This part holds a drive wheel's two bearings on the frame of a standing platform, and lines them up with the gearbox behind. The frame plate is 4.76 mm thick, with a 48.3 mm hole on the wheel's axis and M6 threads at ±34.5 mm along and ±7 mm up. The gearbox's 41.98 mm pilot comes through that hole as far as the plate's outer face; its four M6 screws, with 10.5 mm heads, sit on that face at ±23.5 mm each way. The bearings are 20 × 42 × 12 mm, with an 18 mm spacer between them. A hub turns round the whole, with an 85 mm bore that is closed 46 mm from the plate. The tyre, of 96 mm radius, brings 790 N radially 34 mm from the plate and up to 260 N sideways. Eighty are made a year.

Bearings and gearbox must share one axis, so one 42.01 mm bore takes both: the gearbox's pilot enters from behind, and the outer rings lie between it and a 3 mm lip at the far end. Bore, 48 mm pilot and flange face are turned in one chucking, which keeps them true to each other. 6061-T6 turns easily and is light.

The body is 52 mm outside and ends at 45 mm, 1 mm short of the hub's closed end. The load bends it with 790 × 0.034 + 260 × 0.096 = 52 N m, only 7 MPa in the 5 mm wall.

The flange is 82 mm across, 1.5 mm clear of the hub all round, and 7 mm thick. Four 6.6 mm holes take its own screws. Four 11.5 mm holes pass the gearbox's screw heads, so those can be tightened after the housing has centred the gearbox.

CAD program (CadQuery, mm):

```python
"""Bearing housing."""

import cadquery as cq

CLEAR = {3: 3.4, 4: 4.5, 5: 5.5, 6: 6.6, 8: 9}  # clearance holes by thread
BEARING_D = 42
BEARING_W = 12
BEARING_GAP = 18
BEARING_BORE = BEARING_D + 0.01
HOUSING_D, HOUSING_FLANGE_D, HOUSING_FLANGE, HOUSING_LIP = 52, 82, 7, 3
PILOT_D, PILOT_L, HEAD_ROOM = 48, 4.5, 11.5  # the housing's pilot enters the frame plate's hole, and its bore centres the gearbox
HOUSING_DEPTH = 2 * BEARING_W + BEARING_GAP
RING_BORE = 37
DRIVE_HOLES = [(i * 23.5, j * 23.5) for i in (1, -1) for j in (1, -1)]
HOUSING_HOLES = [(i * 34.5, j * 7) for i in (1, -1) for j in (1, -1)]

housing = (
    cq.Workplane("XY")
    # flange
    .circle(HOUSING_FLANGE_D / 2).extrude(HOUSING_FLANGE)
    .edges("%CIRCLE").chamfer(0.5)
    # body
    .faces(">Z").workplane()
    .circle(HOUSING_D / 2).extrude(HOUSING_DEPTH + HOUSING_LIP - HOUSING_FLANGE)
    .faces(">Z").edges().chamfer(1)
    # pilot and bearing bore
    .faces("<Z").workplane()
    .circle(PILOT_D / 2).extrude(PILOT_L)
    .faces("<Z").workplane()
    .circle(BEARING_BORE / 2).cutBlind(-(PILOT_L + HOUSING_DEPTH))
    .faces("<Z").edges().chamfer(0.5)
    # lip bore and flange holes
    .faces(">Z").workplane()
    .hole(RING_BORE)
    .pushPoints(HOUSING_HOLES).hole(CLEAR[6])
    .pushPoints(DRIVE_HOLES).hole(HEAD_ROOM)
)

result = housing
```
